Pilots strap a 30 to 45 g battery on top of a small quadcopter, and this piece keeps it from sliding and from rubbing on metal. It lies on the flat middle of an anodised aluminium plate, 18.4 mm square. A 12 mm wide strap wraps the plate's front and rear edges and pulls the battery down. In a hard turn the battery pushes sideways with about 1 N. The craft flies outdoors in dry weather, at 0 to 35 °C. The yearly need is 1,500.

Grip is the whole task, so I use a soft sheet with high friction: EPDM rubber, which also stands sun and weather. With a friction coefficient of about 0.7, the strap needs to press with only 1 / 0.7 = 1.4 N to hold the battery in a turn.

The pad is a flat blank, cut from adhesive-backed strip with a steel-rule die, a cheap tool that suits this number. At 1 mm it gives a little under the battery's edges and adds hardly any height.

It measures 17.4 x 16 mm. That leaves 0.5 mm of plate at each side and 1.2 mm at front and rear, where the strap turns over the edge and would otherwise drag on the rubber. The corners are rounded at 4 mm, because square ones would peel first.

CAD program (CadQuery, mm):

```python
"""Battery pad."""

import cadquery as cq

PAD, PAD_R, PAD_T = (17.4, 16), 4, 1  # size across and along the craft, corner radius, thickness

result = (
    cq.Workplane("XY")
    .rect(*PAD)
    .extrude(PAD_T)
    .edges("|Z")
    .fillet(PAD_R)
)
```
